Two blocks of a miniature linear guide run along this rail on 2.381 mm steel balls, one row a side, with ball centres 6.3 mm from the rail's middle plane and 2.3 mm below its top face; at that same height a 0.5 mm wire, its axis 4.65 mm from the middle plane, must pass without touching. The rail is 12 mm wide, 8 mm high and 150 mm long, and it is bolted to a machine bed by six M3 socket cap screws at 25 mm pitch, 12.5 mm from the ends, with their heads below the top face and one marked side against a shoulder. Each block may press down with 4,290 N at rest, pull up or sideways with 500 N or roll with 5 N m, in humid rooms where rust is not accepted; 50,000 rails are needed a year.

The balls need a hard, true track that doesn't rust, so the rail is 440C stainless, hardened to about 58 HRC and ground. One section runs the full length, so it starts as drawn profile that is sawn and then drilled while soft.

Each groove is a gothic arch of two 1.26 mm arcs, 0.53 ball diameters. A ball touches it at two points, 45 degrees up and down, so one row a side resists load down, up and sideways. A slot 0.8 mm wide in the groove's floor ends 4.25 mm from the middle plane and leaves the wire 0.15 mm of room.

The counterbores are 6 mm wide and 4.5 mm deep, which sinks a 3 mm head by 1.5 mm. They leave 1.25 mm of steel to the slots and 3.5 mm under the head. The long edges are chamfered 0.4 mm to clear the shoulder's inner corner. A line 0.2 mm deep along the foot marks the datum side.

The part in OpenSCAD (millimetres):

```openscad
// Rail. Origin in the middle of the face that the carriages straddle; the foot is at +Z.

$fn = 96;

RAIL_W = 12;
RAIL_H = 8;
RAIL_L = 150;
RAIL_CHAMFER = 0.4;
HEIGHT = 13;  // carriage top to rail foot
RAIL_Z = HEIGHT - RAIL_H;
HOLE_D = 3.5;
HOLE_PITCH = 25;
HOLES = 6;
HOLE_YS = [for (i = [0 : HOLES - 1]) (i - (HOLES - 1) / 2) * HOLE_PITCH];
HOLE_CHAMFER = 0.25;
CBORE_D = 6;
CBORE_DEPTH = 4.5;
LINE_X = -3.5;  // marks the datum side
LINE_R = 0.6;
LINE_DEPTH = 0.2;
SLOT_X = 4.25;  // from the middle plane to the slot's end; clears the wire
SLOT_W = 0.8;
BALL_D = 2.381;  // 3/32 inch; each set is chosen in 1 micron steps to take out the play
TRACK_X = 6.3;
TRACK_Z = 7.3;
ARCH_R = 0.53 * BALL_D;  // gothic arch, four contacts at 45 degrees
ARCH_SHIFT = (ARCH_R - BALL_D / 2) * sin(45);
eps = 0.01;

module pair(x, y) {
    for (side = [-1, 1])
        translate([side * x, y]) children();
}

// Both gothic grooves; they open outward.
module raceways(height) {
    pair(TRACK_X + ARCH_SHIFT, height)
        intersection() {
            translate([0, ARCH_SHIFT]) circle(ARCH_R);
            translate([0, -ARCH_SHIFT]) circle(ARCH_R);
        }
}

module slot(length, width) {
    hull()
        pair((length - width) / 2, 0) circle(d = width);
}

module rail_section() {
    difference() {
        translate([0, RAIL_H / 2])
            hull() {
                square([RAIL_W - 2 * RAIL_CHAMFER, RAIL_H], center = true);
                square([RAIL_W, RAIL_H - 2 * RAIL_CHAMFER], center = true);
            }
        raceways(TRACK_Z - RAIL_Z);
        pair(RAIL_W / 2, TRACK_Z - RAIL_Z)
            slot(RAIL_W - 2 * SLOT_X, SLOT_W);
        translate([LINE_X, RAIL_H + LINE_R - LINE_DEPTH])
            circle(LINE_R);
    }
}

// Bar with chamfers around both end faces.
module blank() {
    translate([0, 0, RAIL_H / 2])
        hull() {
            cube([RAIL_W, RAIL_L - 2 * RAIL_CHAMFER, RAIL_H], center = true);
            cube([RAIL_W - 2 * RAIL_CHAMFER, RAIL_L, RAIL_H - 2 * RAIL_CHAMFER], center = true);
        }
}

// Goes down from the origin, with a 45 degree chamfer at the mouth.
module chamfered_hole(d, depth) {
    r = d / 2;
    rotate_extrude()
        polygon([
            [0, -depth],
            [r, -depth],
            [r, -HOLE_CHAMFER],
            [r + HOLE_CHAMFER, 0],
            [r + HOLE_CHAMFER, eps],
            [0, eps]
        ]);
}

difference() {
    intersection() {
        blank();
        rotate([90, 0, 0])
            linear_extrude(RAIL_L + 2 * eps, center = true) rail_section();
    }
    for (y = HOLE_YS) {
        translate([0, y, 0]) rotate([180, 0, 0])
            chamfered_hole(CBORE_D, CBORE_DEPTH);
        translate([0, y, RAIL_H])
            chamfered_hole(HOLE_D, RAIL_H);
    }
}
```
